Two LL0822 leaf chains end under the roof of a sliding beam, and this anchor holds them. Distances are from the roof's underside and from the end of a bar fixed there, 15 mm wide and 9 mm deep. The anchor sits against that end.

- The chains lie 16.2 mm to either side of centre. Their end pins, 4.45 mm, are 6 mm from the bar's end and 18.5 mm down. The anchor replaces each chain's inner link, about 3.1 mm thick.
- Pull: 1.43 kN a chain, toward the bar.
- M6 × 20 countersunk screws pass the 12 mm roof at 37.4 and 151.7 mm.
- Along the centre runs a roller chain, 22.7 mm wide; its top is at least 11 mm down.
- Below 15 mm down, walls leave 44 mm of width. Wheels pass 25.5 mm down.
- The beam ends 201 mm from the bar.
- 240 are made yearly.

The roller chain runs through the middle, so the anchor is a channel astride it: a 9 mm back against the roof and two 3 mm legs. The legs stand 29.4 mm apart, clear of the 22.7 mm chain, and the back stays at least 2 mm above it. Overall width is 35.4 mm, which leaves 4.3 mm to each wall. The legs are 24 mm deep and pass 1.5 mm over the wheels.

Each leg's front end is the tongue to which a leaf chain is riveted, through a 4.5 mm hole. With 3.75 mm of steel in front of the hole, 1.43 kN shears it at about 63 MPa, modest for C45.

The pull presses the back against the bar's end, so the two M6 screws only hold the anchor up. Its length of 166 mm takes in both screw positions. It is milled from the solid, and the two tongues are drilled in line so that both chains pull evenly.

The model, in FreeCAD:

```python
"""Tie anchor, drawn upside down: z runs down from the roof's underside, and x from the bar's end.

A channel astride the roller chain, its back on z = 0; a leaf chain (tie chain) is riveted to each of its two tongues.
"""

import FreeCAD as App
import Part
from FreeCAD import Vector

CHAIN_12B = (19.05, 12.07, 11.68, 1.9, 16.1, 5.72, 22.7, 4.6)
CHAIN_STRETCH = 0.0008
CHAIN_PITCH = CHAIN_12B[0] * (1 + CHAIN_STRETCH)
TIE_Y = 16.2
TONGUE_T = 3
TIE_EYE_D = 4.5
TIE_EYE_X = 655
EYE_DROP = 18.5
BAR_T = 9
BAR_END_X = 815
BAR_LUG_H = 24
TONGUE_END = 6
BAR_SCREW_X = [6 * k * CHAIN_PITCH for k in range(-7, 8)]

BAR_JOINT_X = TIE_EYE_X - TONGUE_END
TIE_ANCHOR_SCREWS = [(x - BAR_JOINT_X, 0) for x in BAR_SCREW_X if x > BAR_JOINT_X]
TIE_ANCHOR_L, TIE_ANCHOR_W, TIE_ANCHOR_GAP = BAR_END_X - BAR_JOINT_X, 2 * TIE_Y + TONGUE_T, 2 * TIE_Y - TONGUE_T

anchor = Part.makeBox(TIE_ANCHOR_L, TIE_ANCHOR_W, BAR_LUG_H, Vector(0, -TIE_ANCHOR_W / 2, 0))
gap = Part.makeBox(TIE_ANCHOR_L, TIE_ANCHOR_GAP, BAR_LUG_H - BAR_T, Vector(0, -TIE_ANCHOR_GAP / 2, BAR_T))
anchor = anchor.cut(gap)

eye = Part.makeCylinder(TIE_EYE_D / 2, TIE_ANCHOR_W, Vector(TONGUE_END, -TIE_ANCHOR_W / 2, EYE_DROP), Vector(0, 1, 0))
anchor = anchor.cut(eye)
for x, y in TIE_ANCHOR_SCREWS:
    anchor = anchor.cut(Part.makeCylinder(6 / 2, BAR_T, Vector(x, y, 0)))

result = anchor
Part.show(result)
```
